The case of a 1:12 display grand carries every other part, and people lift the piano by it. Datum: x from key end to tail, y from the middle to the straight spine, z up from the underside; mm.

- Lid: wing-shaped, x = 50 to 147, glued open at 35° on a prop from the frame, and resting on the spine at y = 52.8 to 54, z = 33; two tabs 10 x 1.5, 3 deep, at x = 58 and 98, y = 52.25.
- Frame: plate, z = 22 to 24, y = ±50.
- Music shelf: 103.8 wide, with ends at x = 20.7 to 39.7, z = 29.8 to 33.
- Keyboard: 97.2 wide, x = 4 to 18.3, underside z = 9.
- Fallboard: 97.2 wide, back at x = 18.5, z = 25.5 to 27.
- Legs at (36, ±44.5) and (132.5, 18): 4 mm pegs, 5 long, at ±9 in x.
- Lyre: 3 mm pegs, 5 long, at (29.2, ±7).
- Two 2 mm wires through (57.6, ±6, 0), rising 21° off vertical towards the tail.

A leg may be pulled with 10 N. Sixty a year.

So many seats at set positions are best made in one piece, and 60 a year won't pay for an injection mould, so the case is a resin print. It stands on its tail in the printer: floor and ledge grow on edge, and supports mark only plain or hidden faces.

The rim is 3.5 mm thick and the floor 2 mm. A ledge, 2 mm wide, carries the frame, and rebates in the rim take the shelf's ends. A cross wall backs the fallboard.

The pegs enter bosses with 1.8 mm walls and a 0.2 mm glue gap. In each pair one socket is round and the other a slot 1 mm longer, since a print doesn't hold the pitch exactly. A 10 N pull gives 10/126 mm² = 0.08 MPa in a leg's glue. Slanting guides hold the wires.

The lid's mortises are 1.9 mm wide, which leaves 0.8 mm of rim on each side. That is thin, but the glued tabs back it.

The part in FreeCAD (millimetres):

```python
"""Case."""

import math

import FreeCAD as App
import Part
from FreeCAD import Vector

GAP = 0.2
PLAY = 0.4
PEG_L = 5
BOSS_WALL = 2
SLOT_RUN = 1  # one socket of each pair is this much longer than wide, to take up the scatter of the pegs' pitch
CASE_H, HALF_W, LENGTH, WALL = 33, 54, 147, 3.5
SEAM_X, SEAM_W, CORNER_X = 20.5, 0.3, 62.5
TAIL_R, HIP_R, HIP_ANGLE, HIP_RUN = 38, 34, 80, 13
MOULD_OUT, MOULD_H, MOULD_SLOPE, MOULD_NOSE, MOULD_STEP, MOULD_UNDER = 4, 4.2, (2, 3.4), 0.7, 0.6, 3.2
SLIP_X, SLIP_H, SLIP_BEAD, SLIP_BEAD_R = 3, 10.5, (2.6, 9.4), 1
LOCK_L, LOCK_W, LOCK_H = 8, 1.4, 0.4
CHEEK, CHEEK_STEP, CHEEK_BEAD, CHEEK_BORDER = 5, 0.5, 1.1, 1.3
SCROLL = [(15, 20.6), (11, 17.4), (7, 15.2), (3, 14.4), (0, 13.4), (-1.2, 11), (-0.2, 8.2), (SLIP_X, 6.4)]
ROLLS = [(13.8, 27.4, 8.2, 1.2, 0.4), (14.4, 22, 3, 1, 0.1), (1.8, 5.3, 2.2, 0.7, 0.1)]  # nose x, height, diameter, edge radius, step
CAP_X, CAP_TIP, CAP_T, CAP_SLOPE = 16, 0.8, 1.8, 2
FLOOR, BED_H, BED_SEAT, CROSS_T, CROSS_H = 2, 9, 2.5, 2, 27  # floor, key bed and cross wall
LEDGE, REBATE = 2, 1.8  # seats of the frame and the shelf
VENT_D, VENTS = 4, [(75, 25), (100, 5), (11, -30), (11, 30)]  # drains under the frame and the keyboard
LEG_H, LEG_X, LEG_Y, TAIL_LEG = 56, 36, 44.5, (132.5, 18)
LEG_PEG_D, LEG_PEG_X = 4, 9  # two pegs set each leg square to the case
LYRE_X = 29.2
POST_Y = 7
LYRE_PEG_D = 3
STAY_D, STAY_X, STAY_Y, STAY_Z, STAY_LEAN = 2, 37.4, 6, 3.5, 21
STAY_L = 63
KEY_X = 4
DECK_TOP, DECK_T = 24, 2
TABLE_L = 19
TABLE_T = 3.2
TABS, TAB_L, TAB_T, TAB_H = [58, 98], 10, 1.5, 3
LEGS = [(LEG_X, -LEG_Y), (LEG_X, LEG_Y), TAIL_LEG]
BED_HALF = HALF_W - CHEEK
CROSS_X = SEAM_X - CROSS_T
SHELF_HALF = HALF_W - WALL + REBATE - PLAY
TAB_Y = HALF_W - WALL / 2
SIDES = (-1, 1)


def tangent_arc(start, heading, end):
    """Arc from start to end, leaving start along the unit vector heading."""
    chord = end - start
    bisector = heading * chord.Length + chord
    middle = start + bisector * (chord.Length ** 2 / 2 / bisector.dot(chord))
    return Part.Arc(start, middle, end).toShape()


def wing(front, height, grow=0, z=0):
    """Body of the case from x = front to the tail, grown or shrunk all round, standing at height z."""
    turn = math.radians(HIP_ANGLE)
    tail_y = HALF_W - TAIL_R
    heading = Vector(-math.sin(turn), -math.cos(turn), 0)
    corner = Vector(CORNER_X, -HALF_W, z)
    shoulder = Vector(LENGTH - TAIL_R, HALF_W, z)
    tail = Vector(LENGTH, tail_y, z)
    hip = Vector(LENGTH - HIP_R * (1 - math.cos(turn)), tail_y - HIP_R * math.sin(turn), z)
    run = hip + heading * HIP_RUN
    straight = Part.makePolygon([corner, Vector(front, -HALF_W, z), Vector(front, HALF_W, z), shoulder])
    plan = Part.Face(Part.Wire(straight.Edges + [
        tangent_arc(shoulder, Vector(1, 0, 0), tail),
        tangent_arc(tail, Vector(0, -1, 0), hip),
        Part.LineSegment(hip, run).toShape(),
        tangent_arc(run, heading, corner),
    ]))
    if grow:
        plan = plan.makeOffset2D(grow)
    return plan.extrude(Vector(0, 0, height))


def side_lines(points):
    """Straight edges through points (x, z) of the side view."""
    return Part.makePolygon([Vector(x, 0, z) for x, z in points]).Edges


def side_spline(points):
    """Smooth edge through points (x, z) of the side view."""
    curve = Part.BSplineCurve()
    curve.interpolate([Vector(x, 0, z) for x, z in points])
    return curve.toShape()


def slab(edges, half):
    """Solid of a closed side view, reaching half its width to each side."""
    face = Part.Face(Part.Wire(edges))
    return face.translated(Vector(0, -half, 0)).extrude(Vector(0, 2 * half, 0))


def roll_plan(nose, height, d):
    """Side view of a roll: a round nose, running straight back to the seam."""
    r = d / 2
    low, high = height - r, height + r
    arc = Part.Arc(Vector(nose + r, 0, low), Vector(nose, 0, height), Vector(nose + r, 0, high)).toShape()
    return [arc] + side_lines([(nose + r, high), (SEAM_X, high), (SEAM_X, low), (nose + r, low)])


def cheek():
    """A scrolled arm of the case, about its own middle plane."""
    top, core = SCROLL[0][1], CHEEK / 2 - CHEEK_STEP
    # scroll with a beaded edge, and the raised field on both sides of it
    edge = side_spline(SCROLL)
    arm = slab(
        [edge] + side_lines([SCROLL[-1], (SLIP_X, 0), (SEAM_X, 0), (SEAM_X, top), SCROLL[0]]),
        core,
    )
    arm = arm.makeFillet(CHEEK_BEAD, [e for e in arm.Edges if isinstance(e.Curve, Part.BSplineCurve)])
    curve = edge.Curve
    field = []
    for k in range(11):
        u = curve.parameterAtDistance(curve.length() * k / 10, curve.FirstParameter)
        p, t = edge.valueAt(u), edge.tangentAt(u)
        field.append((p.x - t.z * CHEEK_BORDER, p.z + t.x * CHEEK_BORDER))
    border = side_lines([field[-1], (field[-1][0], 0), (SEAM_X - SEAM_W, 0), (SEAM_X - SEAM_W, top),
                         (field[0][0], top), field[0]])
    arm = arm.fuse(slab([side_spline(field)] + border, CHEEK / 2))
    # rolls on an upright core, under a pointed cap
    arm = arm.fuse(
        Part.makeBox(SEAM_X - CAP_X - CAP_SLOPE, 2 * core, CASE_H, Vector(CAP_X + CAP_SLOPE, -core, 0))
    )
    for nose, height, d, edge_r, step in ROLLS:
        roll = slab(roll_plan(nose, height, d), CHEEK / 2 - step)
        rounded = [e for e in roll.Edges
                   if e.BoundBox.YLength < 0.01 and e.CenterOfMass.x < SEAM_X - 0.01]
        arm = arm.fuse(roll.makeFillet(edge_r, rounded))
    cap = side_lines([(CAP_X, CASE_H), (CAP_X, CASE_H - CAP_TIP), (CAP_X + CAP_SLOPE, CASE_H - CAP_T),
                      (SEAM_X, CASE_H - CAP_T), (SEAM_X, CASE_H), (CAP_X, CASE_H)])
    arm = arm.fuse(slab(cap, CHEEK / 2))
    # raised field on both sides of the large roll
    nose, height, d = ROLLS[0][:3]
    return arm.fuse(slab(roll_plan(nose + CHEEK_BORDER, height, d - 2 * CHEEK_BORDER), CHEEK / 2))


def slot(width, height, angle):
    """Upright slot about the origin, SLOT_RUN longer than wide."""
    r, s = width / 2, SLOT_RUN / 2
    face = Part.Face(Part.Wire([
        Part.LineSegment(Vector(-s, -r, 0), Vector(s, -r, 0)).toShape(),
        Part.Arc(Vector(s, -r, 0), Vector(s + r, 0, 0), Vector(s, r, 0)).toShape(),
        Part.LineSegment(Vector(s, r, 0), Vector(-s, r, 0)).toShape(),
        Part.Arc(Vector(-s, r, 0), Vector(-s - r, 0, 0), Vector(-s, -r, 0)).toShape(),
    ]))
    face.rotate(Vector(0, 0, 0), Vector(0, 0, 1), angle)
    return face.extrude(Vector(0, 0, height))


def sockets(grow, height):
    """Pegs of legs and lyre, grown all round: a round seat locates each piece, and a slot in line sets it square."""
    pairs = [(LEGS, 0, (LEG_PEG_X, 0), LEG_PEG_D), ([(LYRE_X, 0)], 90, (0, POST_Y), LYRE_PEG_D)]
    solids = []
    for places, angle, (dx, dy), d in pairs:
        width = d + 2 * grow
        for x, y in places:
            solids.append(Part.makeCylinder(width / 2, height, Vector(x + dx, y + dy, 0)))
            solids.append(slot(width, height, angle).translated(Vector(x - dx, y - dy, 0)))
    return solids


def stays(radius):
    """The two slanting backstays of the lyre, as plain rods."""
    lean = math.radians(STAY_LEAN)
    axis = Vector(math.sin(lean), 0, math.cos(lean))
    return [
        Part.makeCylinder(radius, STAY_L, Vector(STAY_X, side * STAY_Y, STAY_Z - LEG_H), axis)
        for side in SIDES
    ]


room = Part.makeBox(2 * LENGTH, 2 * HALF_W, CASE_H, Vector(-LENGTH, -HALF_W, 0))
guides = [rod.common(room) for rod in stays(STAY_D / 2 + BOSS_WALL)]

# bottom moulding: a sloping top, a round nose and a step under it
case = wing(SLIP_X, MOULD_H - MOULD_STEP, MOULD_OUT, MOULD_STEP)
case = case.makeChamfer(*MOULD_SLOPE, [e for e in case.Edges if e.BoundBox.ZMin > MOULD_H - 0.01])
case = case.makeFillet(
    MOULD_NOSE,
    [e for e in case.Edges if e.BoundBox.ZLength < 0.01 and e.CenterOfMass.z < MOULD_H - 0.1],
)
case = case.fuse(wing(SLIP_X, MOULD_STEP, MOULD_UNDER))

# rim; key slip with its bead and lock plate, key bed and cross wall; cheeks
case = case.fuse(wing(SEAM_X, CASE_H))
slip_half = BED_HALF + CHEEK_STEP
slip = side_lines([(SLIP_X, 0), (SEAM_X, 0), (SEAM_X, CROSS_H), (CROSS_X, CROSS_H), (CROSS_X, BED_H),
                   (KEY_X - GAP, BED_H), (KEY_X - GAP, SLIP_H), (SLIP_X, SLIP_H), (SLIP_X, 0)])
case = case.fuse(slab(slip, slip_half))
case = case.fuse(
    Part.makeCylinder(SLIP_BEAD_R, 2 * slip_half, Vector(SLIP_BEAD[0], -slip_half, SLIP_BEAD[1]), Vector(0, 1, 0))
)
case = case.fuse(
    Part.makeBox(LOCK_W, LOCK_L, SLIP_BEAD_R,
                 Vector(KEY_X - GAP - LOCK_W, -LOCK_L / 2, SLIP_H + LOCK_H - SLIP_BEAD_R))
)
arm = cheek()
for side in SIDES:
    case = case.fuse(arm.translated(Vector(0, side * (HALF_W - CHEEK / 2), 0)))

# hollows, the frame's ledge and the shelf's rebate
case = case.cut(wing(SEAM_X - WALL, CASE_H, -WALL, FLOOR))
case = case.cut(
    Part.makeBox(CROSS_X - KEY_X - 2 * BED_SEAT, 2 * (BED_HALF - BED_SEAT), CASE_H,
                 Vector(KEY_X + BED_SEAT, -(BED_HALF - BED_SEAT), FLOOR))
)
ledge_z = DECK_TOP - DECK_T - LEDGE
case = case.fuse(
    wing(SEAM_X - WALL, LEDGE, -WALL, ledge_z).cut(wing(SEAM_X - WALL, LEDGE, -WALL - LEDGE, ledge_z))
)
case = case.cut(
    Part.makeBox(TABLE_L + 2 * GAP, 2 * (SHELF_HALF + PLAY), TABLE_T,
                 Vector(SEAM_X, -(SHELF_HALF + PLAY), CASE_H - TABLE_T))
)

# sockets in bosses, slanting guides for the backstays, drains, and mortises in the spine for the lid's tabs
case = case.fuse(sockets(BOSS_WALL, PEG_L + BOSS_WALL))
case = case.cut(sockets(GAP, PEG_L + PLAY))
case = case.fuse(guides)
case = case.cut(stays(STAY_D / 2 + GAP))
case = case.cut([Part.makeCylinder(VENT_D / 2, FLOOR, Vector(x, y, 0)) for x, y in VENTS])
tab_l, tab_t, tab_h = TAB_L + 2 * GAP, TAB_T + 2 * GAP, TAB_H + PLAY
case = case.cut([
    Part.makeBox(tab_l, tab_t, tab_h, Vector(x - tab_l / 2, TAB_Y - tab_t / 2, CASE_H - tab_h))
    for x in TABS
])

result = case.removeSplitter()
Part.show(result)
```
